Design the pipe that joins a pool cleaner's valve chamber to its hose connector and turns in a fixed nut.

Datum: its lower end, z = 0.

- The chamber has a 51.6 mm thread of 4 mm pitch over z 0 to 12, and a rim to seat on. A spring ring inside needs a mouth of about 46 mm that tapers by 14° a side, to close it on the inner pipe.
- Twelve 5 mm balls on a 46.8 mm circle bear on it at z = 45 and carry a hose pull of 100 N.
- The nut's bore is 39.6 mm above the balls; below them it opens to 55.4 mm. A split washer, 2 mm thick with a 37.5 mm bore, sits at z = 53.3.
- The connector's lower end comes to z = 83. It slides on a 35.5 mm spigot 12.5 mm long, seats on the spigot's top at z = 95.5, and has two hooks that close to 36.1 mm behind a shoulder just below z = 83.
- Inside runs a 27.5 mm pipe with centring pads to 29.7 mm; suction must pass between the two.

About 18 mm of it sees the sun. 60,000 a year, in chlorinated water.

Thread, ball race and spigot must all run true, so they belong in one moulding. ABS shrinks little and evenly, which helps these fits; in black it can stand the short length in the sun, though less well than ASA.

The race is a flange 53 mm across and 3 mm thick at its root. The balls press 3.9 mm outside the 39 mm journal: 100 x 3.9/(π x 39) = 3.2 N mm per mm, which gives 3.2 x 6/3² = 2.1 MPa.

Above it a groove 0.8 mm deep takes the washer. Below the spigot the pipe narrows to 35 mm under a bead 39 mm across and 1.6 mm thick, so hooks that close to 36.1 mm catch behind it by 1.45 mm.

The bore tapers from 46 mm at the wide end to 30 mm at the top and leaves the gap for suction. The mould's halves part sideways over thread, flange, groove and bead, so none of these needs its own slide.

CAD program (build123d, mm):

```python
"""Outer pipe."""

from build123d import *

OUTER_PIPE_S = 178
RACE_S = 223
WASHER_S = 231.3
CONNECTOR_S = 261
THREAD_D = 51.6
THREAD_PITCH = 4
THREAD_DEPTH = 0.8
THREAD_LENGTH = 12
JOURNAL_D = 39
SPIGOT_D = 35.5
SPIGOT_LENGTH = 12.5
WASHER_GROOVE = 0.8
NUT_BORE = 55.4
PIPE_SHOULDER_R = NUT_BORE / 2 - 0.5  # of the outer pipe, where it seats on the chamber
PIPE_BEAD_T = 1.6


def chain(*runs):
    """A closed outline: each run of points is a line or a spline, and straight lines close the gaps."""
    edges = [Edge.make_line(*run) if len(run) == 2 else Edge.make_spline([Vector(p) for p in run]) for run in runs if len(run) > 1]
    gaps = [(Vector(a[-1]), Vector(b[0])) for a, b in zip(runs, runs[1:] + runs[:1])]
    return Wire(edges + [Edge.make_line(a, b) for a, b in gaps if (a - b).length > 1e-6])


def corners(*points):
    return [[p] for p in points]


def turned(*runs):
    """A profile in (r, z), revolved about Z."""
    return Solid.revolve(Face(Plane.XZ * chain(*runs)), 360, Axis.Z)


def thread_ridge(root, crest, start, turns):
    """A right-hand ridge with 41 degree flanks, sunk a little into the wall at the radius root."""
    sunk = root - (crest - root) * 0.3
    section = Plane.XZ * chain(*corners((sunk, start - 1.5), (crest, start - 0.6), (crest, start + 0.6), (sunk, start + 1.5)))
    return Solid.sweep(Face(section), Edge.make_helix(THREAD_PITCH, turns * THREAD_PITCH, root, center=(0, 0, start)), is_frenet=True)


thread, journal, spigot = THREAD_D / 2 - THREAD_DEPTH, JOURNAL_D / 2, SPIGOT_D / 2
seat, race, washer, stop = THREAD_LENGTH, RACE_S - OUTER_PIPE_S, WASHER_S - OUTER_PIPE_S, CONNECTOR_S - OUTER_PIPE_S
with BuildPart() as pipe:
    add(turned(*corners((23.075, 0), (thread - 0.6, 0), (thread, 0.6), (thread, seat - 0.1),
                        (PIPE_SHOULDER_R, seat + 0.01), (PIPE_SHOULDER_R, seat + 2), (24.6, seat + 2.6), (journal, 29),
                        (journal, race - 2.8), (26.5, race - 2.4), (26.5, race - 0.17), (journal, race + 0.2),
                        (journal, washer - 0.1), (journal - WASHER_GROOVE, washer - 0.1),
                        (journal - WASHER_GROOVE, washer + 2.1), (journal, washer + 2.1)),
               [(journal, 67), (19.1, 70), (17.9, 74.5), (17.5, 78)],
               *corners((17.5, stop - PIPE_BEAD_T), (journal, stop - PIPE_BEAD_T), (journal, stop - 0.9),
                        (spigot, stop), (spigot, stop + SPIGOT_LENGTH - 1), (spigot - 0.7, stop + SPIGOT_LENGTH),
                        (15, stop + SPIGOT_LENGTH), (15.3, 76), (16.8, 68), (17.2, 28), (22.1, seat + 1.5), (22.2, 3.5))))
    add(thread_ridge(thread, THREAD_D / 2, 1.8, 2))

result = pipe.part
```
